Please design the left arm that joins an exoskeleton's back piece to its thigh. The wearer's hip fills the straight way between them, so it must pass behind and then outside.

Datum: hip pin centre; x outward, y back, z up.

- Back piece: a stem 15.2 square, corners 1.8, 72 long. Its shoulder is 20 square, at (−100, 152, −36), and it points along (0.87, −0.19, −0.45). The arm slides 20 mm out on it, in steps of 10. An M5 thumb screw enters the stem from the rear, square to its face along (−0.14, −0.98, 0.15), 32 from the shoulder; its tip can pass right through.
- Thigh: a tongue of radius 12 that takes 18.2 of width with its bushes' flanges, on a 12 mm pin. The front of its end is a toe: a flat 13 from the pin, which falls 20° forward. Below, the tongue widens to a round head of 24, whose shoulder lies 12 under the pin in front and falls to 31 at the back. It must stop at 30° back and 120° forward.

Load: 345 N up at the pin. The back piece swings freely about a fore-and-aft axis 141 mm further in, or 158 with the arm slid right out, so the thigh also holds the arm down with a sideways moment of up to 55 Nm. A misstep may double both. Outdoors, wet. 100 a year.

The arm has to turn 97 degrees in little room. On a 30 mm centreline a 20 mm square tube's outer skin would stretch by a third, so I cast the arm, fork included, in A356 by investment casting, with T6 heat treatment and paint.

The socket's worst place is at the stem's end, with the arm slid right out. There the load and the thigh's sideways moment together bend like 345 N on a lever of 102 mm, and twist like 345 N on one of 143. In a 20 mm square with a 15.4 mm bore that makes about 80 MPa; a misstep makes 160, close to the yield of about 185. That is the limit of this part. The fork's cheeks take the sideways moment as two opposite forces of 2.3 kN, 24 mm apart, with about 75 MPa at their roots and 150 in a misstep.

The root leg is drilled 84 deep. No broach can pass through a blind bore, and a shaping tool couldn't run out: the square's corners reach 10.1 mm from the axis, the drilled hole only 7.65. So the bore is spark-eroded 15.4 square and 74 deep. Its first 8 mm are eased to 15.8, so the twisting stem bears behind the mouth and doesn't wedge it open. The thumb screw runs in a slot, and its tip stands in one of three holes in the far wall.

The fork is 30 wide with 5.9 mm cheeks, machined from 0.5 mm of stock. The floor of its slot forms both stops.

CAD program (FreeCAD, mm):

```python
"""Hip link left. The origin is the hip pin's centre and x runs outward, but y and z are turned 37 degrees about the pin:
y runs back and down along the front leg, and z up and back."""

import FreeCAD as App
import Part
from FreeCAD import Vector
import math

LEG_X = 200
HIP_Z = 950
ROOT_X, ROOT_Z = 59, 935
HIP_RANGE = (-30, 120)
WIDTH_TRAVEL = 20
FLANGE_T, SIDE_PLAY, CHAMFER = 1, 0.1, 0.5
PIVOT_D = 12
EYE_T = 12
ROOT_COLLAR_T = 1
CAM_T = EYE_T + ROOT_COLLAR_T
EYE_SLOT = CAM_T + 2 * (FLANGE_T + SIDE_PLAY)
FORK_W = 30
TONGUE_T = 16  # the hip's bushes carry the sideways moment: 43 MPa at their edges with 20 kg on one leg
TONGUE_SLOT = TONGUE_T + 2 * (FLANGE_T + SIDE_PLAY)
BLOCK_Y = 138
BLOCK_T = 22
LINK_Y = BLOCK_Y + BLOCK_T - (EYE_SLOT + ROOT_COLLAR_T) / 2
LINK_DIP, LINK_SWEEP, LINK_RISE, LINK_BEND_R = 27.5, 11, 37, 30
TUBE, TUBE_WALL, TUBE_R, TUBE_DRILL, CAST_STOCK = 20, 2.6, 4.5, 15.3, 0.5  # the front leg is solid, and the root leg drilled into the elbow
NECK_L = 46
STEM_W = 15.2
STEM_R = 1.8
STEM_L = 72
SLIDE_W, SLIDE_R, SLIDE_L = STEM_W + 0.2, STEM_R + 0.1, STEM_L + 2  # the link's drilled root is spark-eroded to this size
EASED_W, EASED_R, EASED_L = SLIDE_W + 0.4, SLIDE_R + 0.2, 8  # its mouth is eased, so that the twisting stem bears behind a free ring
CLAMP_AT = 32
CLAMP_HOLE = 5.2
CLAMP_PITCH = 10
CLAMP_SCREW = 5
FORK_R, FORK_L, FORK_FLARE, FORK_EDGE, FORK_LEAD = 11.5, 18, 42, 2.5, 0.4
FORK_FLOOR = 13  # the tongue's slot ends so far from the pin
ROOT_AT, HIP_AT = Vector(ROOT_X, LINK_Y, ROOT_Z), Vector(LEG_X, 0, HIP_Z)
EYE_PLACE = App.Placement(ROOT_AT, App.Rotation(Vector(0, 1, 0), LINK_DIP))
FORK_PLACE = App.Placement(HIP_AT, App.Rotation(Vector(1, 0, 0), -LINK_RISE))
OUTWARD = (EYE_PLACE.Rotation * App.Rotation(Vector(0, 0, 1), -LINK_SWEEP)).multVec(Vector(1, 0, 0))
FORWARD = FORK_PLACE.Rotation.multVec(Vector(0, -1, 0))
FORK_UP = FORK_PLACE.Rotation.multVec(Vector(0, 0, 1))
TUBE_AT = EYE_PLACE.multVec(Vector(NECK_L, 0, 0))
ELBOW_AT = TUBE_AT + OUTWARD * ((LEG_X - TUBE_AT.x) / OUTWARD.x)
FORK_DROP = (ELBOW_AT - HIP_AT).dot(FORK_UP)
LINK_ANGLE = math.degrees(OUTWARD.getAngle(FORWARD))
LINK_CUT = LINK_BEND_R * math.tan(math.radians(LINK_ANGLE / 2))
LINK_ROOT_L = (ELBOW_AT - TUBE_AT).Length - LINK_CUT
LINK_FRONT_L = (HIP_AT - ELBOW_AT).dot(FORWARD) - LINK_CUT
ELBOW_NORMAL = FORWARD.cross(OUTWARD).normalize()
LINK_X = App.Rotation(ELBOW_NORMAL, LINK_ANGLE).multVec(FORK_UP)
LINK = App.Placement(TUBE_AT, App.Rotation(LINK_X, OUTWARD.cross(LINK_X), OUTWARD, "ZXY"))
LINK_ROOT = FORK_PLACE.inverse() * LINK
ELBOW_CENTRE = FORK_PLACE.inverse().multVec(ELBOW_AT + FORWARD * LINK_CUT + FORWARD.cross(ELBOW_NORMAL) * LINK_BEND_R)
ELBOW_AXIS = FORK_PLACE.inverse().Rotation.multVec(ELBOW_NORMAL)
HEAD_D = 24
HEAD_SHOULDER = 12
HEAD_NOSE = 6.5
TOE_SLOPE = 20


def polar(radius, degrees):
    """A point in the YZ plane, its angle counted from y to z."""
    return Vector(0, radius * math.cos(math.radians(degrees)), radius * math.sin(math.radians(degrees)))


def tangent_from(point, radius, turn):
    """Where a line from the point touches a circle about the origin; turn is 1 anticlockwise, -1 clockwise."""
    return polar(radius, math.degrees(math.atan2(point.z, point.y) + turn * math.acos(radius / point.Length)))


def line(start, end):
    return Part.LineSegment(start, end).toShape()


def arc(start, middle, end):
    return Part.Arc(start, middle, end).toShape()


def prism(points, along):
    return Part.Face(Part.makePolygon([*points, points[0]])).extrude(along)


def rounded_square(width, radius):
    h, a = width / 2, width / 2 - radius
    m = a + radius * math.sqrt(0.5)
    return Part.Face(Part.Wire([
        line(Vector(-a, -h, 0), Vector(a, -h, 0)),
        arc(Vector(a, -h, 0), Vector(m, -m, 0), Vector(h, -a, 0)),
        line(Vector(h, -a, 0), Vector(h, a, 0)),
        arc(Vector(h, a, 0), Vector(m, m, 0), Vector(a, h, 0)),
        line(Vector(a, h, 0), Vector(-a, h, 0)),
        arc(Vector(-a, h, 0), Vector(-m, m, 0), Vector(-h, a, 0)),
        line(Vector(-h, a, 0), Vector(-h, -a, 0)),
        arc(Vector(-h, -a, 0), Vector(-m, -m, 0), Vector(-a, -h, 0)),
    ]))


def square_bar(width, radius, length, place):
    return rounded_square(width, radius).extrude(Vector(0, 0, length)).transformed(place.toMatrix())


def drilled(diameter, depth, point=140):
    """The room of a blind hole that runs up from the origin and ends in the drill's point."""
    tip = diameter / 2 / math.tan(math.radians(point / 2))
    return Part.makeCylinder(diameter / 2, depth).fuse(Part.makeCone(diameter / 2, 0, tip, Vector(0, 0, depth)))


TRAILING, OVERHANG = 90 + HIP_RANGE[0] - LINK_RISE, 90 - HIP_RANGE[1] + LINK_RISE + TOE_SLOPE
TOE_STOP, TOE_DIR = polar(FORK_FLOOR, OVERHANG), polar(1, OVERHANG + 90)
BACK_STOP, BACK_DIR = polar(HEAD_D / 2, 90 - TRAILING), polar(1, -TRAILING)
FORK_THROAT = [
    TOE_STOP + TOE_DIR * TUBE,
    TOE_STOP + TOE_DIR * ((BACK_STOP - TOE_STOP).dot(BACK_STOP) / TOE_DIR.dot(BACK_STOP)),
    BACK_STOP + BACK_DIR * (FORK_L + FORK_FLARE),
]


def link_station(y):
    """Across the link's front leg, so far behind the hip pin."""
    return App.Placement(Vector(0, y, FORK_DROP), App.Rotation(Vector(1, 0, 0), -90))


def tongue_slot(width):
    points = [*FORK_THROAT, Vector(0, -TUBE, -2 * TUBE), Vector(0, -TUBE, 2 * TUBE)]
    return prism([p + Vector(-width / 2, 0, 0) for p in points], Vector(width, 0, 0))


def flare_side(x, y, radius):
    """The rounded side of the front leg's section, from where its corners begin."""
    top, under, a = FORK_DROP + TUBE / 2, FORK_DROP - TUBE / 2, x - radius
    m = radius * math.sqrt(0.5)
    return Part.Wire([
        arc(Vector(a, y, under), Vector(a + m, y, under + radius - m), Vector(x, y, under + radius)),
        line(Vector(x, y, under + radius), Vector(x, y, top - radius)),
        arc(Vector(x, y, top - radius), Vector(a + m, y, top - radius + m), Vector(a, y, top)),
        line(Vector(a, y, top), Vector(a, y, under)),
    ])


def link_casting():
    """Fork, front leg, elbow and root leg in one piece, with stock on the outside of each cheek. y runs back from the hip pin."""
    top, under, width = FORK_DROP + TUBE / 2, FORK_DROP - TUBE / 2, FORK_W + 2 * CAST_STOCK
    lifted = HIP_RANGE[1] - LINK_RISE
    nose = polar(HEAD_SHOULDER, 270 - lifted) + polar(HEAD_NOSE, 180 - lifted)  # meets the shoulder under the thigh's tongue at full flexion
    crown = Vector(0, nose.y + (top - nose.z) / math.tan(math.radians(LINK_RISE)), top)

    # the crown is rounded, and so is the hollow between the fork's eye and the leg
    crown_r, hollow_r = 10, 5
    crown_c = crown + Vector(0, crown_r * math.tan(math.radians(LINK_RISE / 2)), -crown_r)
    crown_back, crown_front = crown_c + polar(crown_r, 90), crown_c + polar(crown_r, 90 + LINK_RISE)
    hollow_z = under - hollow_r
    hollow_c = Vector(0, math.sqrt((FORK_R + hollow_r) ** 2 - hollow_z ** 2), hollow_z)
    hollow_angle = math.degrees(math.atan2(hollow_c.z, hollow_c.y))
    hollow_front, hollow_back = polar(FORK_R, hollow_angle), hollow_c + Vector(0, 0, hollow_r)
    touch = tangent_from(nose, FORK_R, 1)
    back_under, back_top = Vector(0, FORK_L, under), Vector(0, FORK_L, top)
    side = Part.Face(Part.Wire([
        line(back_under, back_top),
        line(back_top, crown_back),
        arc(crown_back, crown_c + polar(crown_r, 90 + LINK_RISE / 2), crown_front),
        line(crown_front, nose),
        line(nose, touch),
        arc(touch, polar(FORK_R, 270), hollow_front),
        arc(hollow_front, hollow_c + polar(hollow_r, (90 + hollow_angle + 180) / 2), hollow_back),
        line(hollow_back, back_under),
    ]))
    fork = side.translated(Vector(-width / 2, 0, 0)).extrude(Vector(width, 0, 0))
    fork = fork.makeFillet(FORK_EDGE, [
        e for e in fork.Edges
        if abs(abs(e.CenterOfMass.x) - width / 2) < 1e-3 and e.CenterOfMass.y < FORK_L - 0.1
    ])

    # the flare from the fork to the leg: a flat core between two rounded sides
    flare_end = FORK_L + FORK_FLARE
    a, b = width / 2 - FORK_EDGE, TUBE / 2 - TUBE_R
    core = prism([Vector(-a, FORK_L, under), Vector(a, FORK_L, under), Vector(b, flare_end, under), Vector(-b, flare_end, under)],
                 Vector(0, 0, TUBE))
    flank = Part.makeLoft([flare_side(width / 2, FORK_L, FORK_EDGE), flare_side(TUBE / 2, flare_end, TUBE_R)], True, True)

    front_leg = square_bar(TUBE, TUBE_R, LINK_FRONT_L - flare_end, link_station(flare_end))
    root_leg = square_bar(TUBE, TUBE_R, LINK_ROOT_L, LINK_ROOT)
    elbow = rounded_square(TUBE, TUBE_R).transformed(link_station(LINK_FRONT_L).toMatrix())
    elbow = elbow.revolve(ELBOW_CENTRE, ELBOW_AXIS, LINK_ANGLE)
    link = fork.multiFuse([core, flank, flank.mirror(Vector(0, 0, 0), Vector(1, 0, 0)), front_leg, elbow, root_leg]).removeSplitter()

    # lead-in at the cheeks' noses
    inner, outer = TONGUE_SLOT / 2 - 2 * CAST_STOCK, TONGUE_SLOT / 2 + 2 * FORK_LEAD
    lead_in = prism([
        Vector(inner, -FORK_R / 3, -TUBE), Vector(outer, nose.y - CHAMFER, -TUBE),
        Vector(-outer, nose.y - CHAMFER, -TUBE), Vector(-inner, -FORK_R / 3, -TUBE),
    ], Vector(0, 0, 2 * TUBE))
    return link.cut(lead_in)


def clamp_slot():
    r = CLAMP_HOLE / 2
    middle, half = CLAMP_AT - WIDTH_TRAVEL / 2, (WIDTH_TRAVEL + CLAMP_SCREW) / 2 - r
    low, high = middle - half, middle + half
    return Part.Face(Part.Wire([
        line(Vector(r, 0, low), Vector(r, 0, high)),
        arc(Vector(r, 0, high), Vector(0, 0, high + r), Vector(-r, 0, high)),
        line(Vector(-r, 0, high), Vector(-r, 0, low)),
        arc(Vector(-r, 0, low), Vector(0, 0, low - r), Vector(r, 0, low)),
    ])).extrude(Vector(0, -TUBE, 0))


def make_hip_link_left():
    link = link_casting()
    for x in (FORK_W / 2, -FORK_W / 2 - TUBE):  # the cheeks are faced
        link = link.cut(Part.makeBox(TUBE, 2 * FORK_FLARE, 3 * TUBE, Vector(x, -FORK_FLARE, -1.5 * TUBE)))
    link = link.cut(tongue_slot(TONGUE_SLOT))
    link = link.cut(Part.makeCylinder(PIVOT_D / 2, 2 * FORK_W, Vector(-FORK_W, 0, 0), Vector(1, 0, 0)))
    link = link.cut(drilled(TUBE_DRILL, LINK_ROOT_L + TUBE_WALL).transformed(LINK_ROOT.toMatrix()))
    link = link.cut(square_bar(SLIDE_W, SLIDE_R, SLIDE_L, LINK_ROOT))
    link = link.cut(square_bar(EASED_W, EASED_R, EASED_L, LINK_ROOT))
    link = link.cut(clamp_slot().transformed(LINK_ROOT.toMatrix()))  # the thumb screw runs in this slot
    for step in range(0, WIDTH_TRAVEL + 1, CLAMP_PITCH):  # and its tip stands in one of these, so that the hips' width can't creep
        hole = Part.makeCylinder(CLAMP_HOLE / 2, TUBE, Vector(0, 0, CLAMP_AT - step), Vector(0, 1, 0))
        link = link.cut(hole.transformed(LINK_ROOT.toMatrix()))
    return link.removeSplitter()


result = make_hip_link_left()
Part.show(result)
```
